A nitrogen flow controller measures a small share of its gas in a sensor tube, 0.5 mm bore and 50 mm long. This part sits in the main bore and sets that share. It must pass about 310 times the tube's flow, and the ratio must hold from zero to 3 standard litres a minute.

The bore is 10 mm. Measured from the block's inlet face, the tube's two taps, 1.5 mm wide, open into it at 8 and 36 mm. Entry and exit losses must stay outside the taps. An inlet screen with a 9 mm clear opening ends at 0.62 mm. At 44.64 mm a steel face closes the bore, except for a central 4.6 mm outlet.

Gas at up to 34.5 bar surrounds the part, so pressure puts no net load on it. No plating, adhesive or lubricant is allowed. It goes in by hand from the inlet end and must come out again for service. We build 3,000 a year.

A narrow ring-shaped gap keeps the main flow laminar, as it is in the sensor tube, so the ratio holds over the range. The plug is 9.05 in the 10 bore, which leaves 0.475 all round. Over the 28 between taps the gap's conductance is π·9.525·0.475³/(12·28), and the tube's is π·0.5⁴/(128·50). The first is about 310 times the second.

Flow goes with the cube of the gap: 0.01 more would pass about 6% more gas. I therefore turn the plug from 316L bar, which gives a true diameter and needs no plating.

Four feet at each end, 9.98 across, centre it and still let it slide. Crossed slots 5 wide and 3.5 deep separate the feet. They lead gas out to the gap, and back in to the central outlet.

At 43.9 long it has 0.12 of end play. The full gap begins 3 before the edge of the first tap and ends 4.4 after the second.

CAD program (build123d, mm):

```python
"""Bypass plug. Crossed slots let the gas in and out, and leave four feet at each end that slide in the bore.
The bore's axis is z; z = 0 is the plug's middle, 22.69 from the block's inlet face when the plug rests on the steel face."""

from build123d import *

CHAMFER = 0.3
BYPASS_D, PLUG_D, PLUG_L, PLUG_PLAY, PLUG_LAND, PLUG_RAMP, PLUG_SLOT = 10, 9.05, 43.9, 0.02, 2.4, 1.1, 5


def spin(*profile, mode=Mode.ADD):
    """Revolves (radius, z) points about z into the piece that is being built."""
    with BuildSketch(Plane.XZ) as section:
        Polygon(*profile, align=None)
    revolve(section.sketch, Axis.Z, mode=mode)


land, end, slot = (BYPASS_D - PLUG_PLAY) / 2, PLUG_L / 2, PLUG_LAND + PLUG_RAMP
with BuildPart() as p:
    spin((0, 0), (PLUG_D / 2, 0), (PLUG_D / 2, end - slot), (land, end - PLUG_LAND), (land, end - CHAMFER / 2),
         (land - CHAMFER / 2, end), (0, end))
    with Locations((0, 0, end)):
        Box(PLUG_SLOT, BYPASS_D, 2 * slot, mode=Mode.SUBTRACT)
        Box(BYPASS_D, PLUG_SLOT, 2 * slot, mode=Mode.SUBTRACT)
    mirror(about=Plane.XY)

result = p.part
```
